- What it does: fixes a positioning antenna's pole to the clamp on a boat's port mast leg.
- Datum: centre of the clamp's flat forward face; x to starboard, y up.
- Clamp: two M6 bolts come through it from behind, at (23.3, -13.7) and (-23.3, 13.7) mm, and reach 10.6 mm past its face. There are no nuts for them.
- Pole: 25.4 mm round bar ahead of the plate, leaning 9°. Two M6 screws come through it from the front, at (-14.3, -45.3) and (1.3, 53.5) mm, and reach 11 mm past its back.
- Load: 20 N in any direction at the antenna, 329 mm above the upper pole screw.
- Salt air; the antenna mustn't work loose.
- One per boat, 12 boats a year.

Four M6 screws arrive from two sides and none has a nut, so the plate itself has to be the nut. That decides its thickness: 9.53 mm of 6061-T6 gives each thread 1.6 diameters, and all four screws still come right through. They are set in thread lock, since a tapped plate doesn't grip them as a lock nut would.

The load is small. With 20 N fore or aft at the antenna, the upper pole screw sees 20 × 429 / 100 = 86 N.

The outline is the shortest line round four circles of 13 mm radius, one at each thread. That leaves 10 mm of metal round every thread and no spare corners, in a piece about 73 × 125 mm. It is cut from plate, drilled and tapped through, then tumbled and anodised. Both faces stay flat, one for the clamp and one for the pole.

The part in FreeCAD (millimetres):

```python
"""Pole plate. x points to starboard, y up and z aft; z = 0 is the pole's face, and the brief's datum lies on the clamp's face, at z = SLAB."""

import math

import FreeCAD as App
import Part
from FreeCAD import Vector

BEAM_Z = 723
AFT_X = 330
SLAB = 9.53
SIDES = (-1, 1)


def sin(angle):
    return math.sin(math.radians(angle))


def cos(angle):
    return math.cos(math.radians(angle))


BLOCK_BOLT = 27
FORK_PIN = 46
LEG_FOOT_Y = 652
LEG_HEAD_Y = 30
LEG_HEAD_Z = 1828


def leg_ends(side):
    return Vector(AFT_X, side * LEG_FOOT_Y, BEAM_Z + FORK_PIN), Vector(AFT_X, side * LEG_HEAD_Y, LEG_HEAD_Z)


def on_leg(side, z):
    foot, head = leg_ends(side)
    return foot + (head - foot) * ((z - foot.z) / (head.z - foot.z))


CAMERA_Z = 1545
POLE_LEAN = 9
POLE_BOLTS = (22, 122)
POLE_PLATE = on_leg(-1, CAMERA_Z)
POLE = Vector(AFT_X, -214, 1478)


def on_plate(point):
    """The point in the plate's frame, whose x and y run along the boat's y and z."""
    return Vector(point.y - POLE_PLATE.y, point.z - POLE_PLATE.z, 0)


foot, head = leg_ends(-1)
across = Vector(1, 0, 0).cross(head - foot).normalize()
clamp_holes = [on_plate(POLE_PLATE + across * (side * BLOCK_BOLT)) for side in SIDES]
pole_holes = [on_plate(POLE + Vector(0, sin(POLE_LEAN), cos(POLE_LEAN)) * z) for z in POLE_BOLTS]

# Counterclockwise around the plate
POLE_PLATE_HOLES = [pole_holes[0], clamp_holes[0], pole_holes[1], clamp_holes[1]]

# Outline: a radius of 13 around each hole, joined by tangent lines
edges = []
for i, hole in enumerate(POLE_PLATE_HOLES):
    before = POLE_PLATE_HOLES[i - 1]
    after = POLE_PLATE_HOLES[(i + 1) % len(POLE_PLATE_HOLES)]
    n1 = (hole - before).cross(Vector(0, 0, 1)).normalize()
    n2 = (after - hole).cross(Vector(0, 0, 1)).normalize()
    middle = (n1 + n2).normalize()
    edges.append(Part.LineSegment(before + n1 * 13, hole + n1 * 13).toShape())
    edges.append(Part.Arc(hole + n1 * 13, hole + middle * 13, hole + n2 * 13).toShape())

plate = Part.Face(Part.Wire(edges)).extrude(Vector(0, 0, SLAB))

for hole in POLE_PLATE_HOLES:
    plate = plate.cut(Part.makeCylinder(6 / 2, SLAB + 2, hole - Vector(0, 0, 1)))

result = plate
Part.show(result)
```
